- Carries an encoder's glass disc and a small ring magnet on the end of a servo motor's shaft.
- Datum: the rear face of the rear bearing's inner ring; distances run rearward.
- Inner ring: 7 mm bore, 10.8 mm over the outside; the hub must clamp it.
- Shaft stub: 5.99 mm across, ends at 5.2 mm, with an M3 thread in its end.
- Passage: a fixed 11.0 mm hole from 3.3 to 5.5 mm.
- Disc: 20.4 mm across, 8.8 mm bore, 1 mm thick, front face at 9.7 mm. It is shifted under a camera until it runs true, then glued.
- Magnet: 8.6 mm bore, 1.1 mm thick, behind the disc.
- A lamp beam 3.2 mm wide passes 8.4 mm from the axis.
- Circuit board from 12.7 mm on.
- Shaft above 100 °C, up to 6000 rpm; 100,000 a year.

Disc and magnet must run true on a hot shaft, so the hub is turned from stainless 303. It conducts far less heat to the disc than aluminium, and grows less under the glass.

The nose is 10 mm across. It bears on the inner ring and passes the fixed hole with 0.5 mm all round. Its 6 mm bore is 5.8 deep and the stub only 5.2, so the M3 screw presses the hub on the bearing, not on the shaft's end. The screw's head sinks into a 6 mm counterbore, above a web 2.4 mm thick.

The disc rests on a 13 mm flange, whose edge stays 0.3 mm clear of the lamp's beam. The spigot through it is 8.5 mm, which leaves 0.15 mm all round for centring. Nose, bore and clamping face are cut first; the disc's seat is then turned with the part held on the nose.

The part in build123d (millimetres):

```python
"""Encoder hub. Its nose clamps the rear bearing's inner ring, which sets the disc's height.

Z runs rearward from the motor's mounting face; the brief's datum, the inner ring's rear face, lies at Z = 56.8 (HUB_Z).
"""

from build123d import *

LEAD_IN = 0.3
M2, M2_5, M3 = 2, 2.5, 3
CLEAR = {M2: 2.4, M2_5: 2.7, M3: 3.4}
REAR_BEARING = (7, 19, 6, 10.8)  # 607, C 2.34 kN: 25,000 h at 3000 rpm under 40 N across and 76 N along
REAR_BEARING_Z = 50.8
STUB_D = 6
HUB_D, HUB_WEB, HUB_FLANGE_D, HUB_FLANGE_T, HUB_SPIGOT_D, HUB_COUNTERBORE = 10, (62.6, 65), 13, 1.2, 8.5, 6
DISC_Z = 66.5
DISC_T = 1
TURN_MAGNET_T = 1.1
HUB_Z = REAR_BEARING_Z + REAR_BEARING[2]
HUB_END = DISC_Z + DISC_T + TURN_MAGNET_T


def half_section(points):
    """The section (radius, z) of a turned shape."""
    with BuildSketch(Plane.XZ) as s:
        Polygon(*points, align=None)
    return s.sketch


flange = DISC_Z - HUB_FLANGE_T
with BuildPart() as p:
    revolve(half_section([(STUB_D / 2 + LEAD_IN, HUB_Z), (HUB_D / 2, HUB_Z), (HUB_D / 2, flange), (HUB_FLANGE_D / 2, flange), (HUB_FLANGE_D / 2, DISC_Z),
                          (HUB_SPIGOT_D / 2, DISC_Z), (HUB_SPIGOT_D / 2, HUB_END - LEAD_IN), (HUB_SPIGOT_D / 2 - LEAD_IN, HUB_END), (HUB_COUNTERBORE / 2, HUB_END),
                          (HUB_COUNTERBORE / 2, HUB_WEB[1]), (CLEAR[M3] / 2, HUB_WEB[1]), (CLEAR[M3] / 2, HUB_WEB[0]), (STUB_D / 2, HUB_WEB[0]), (STUB_D / 2, HUB_Z + LEAD_IN)]), Axis.Z)

result = p.part
```
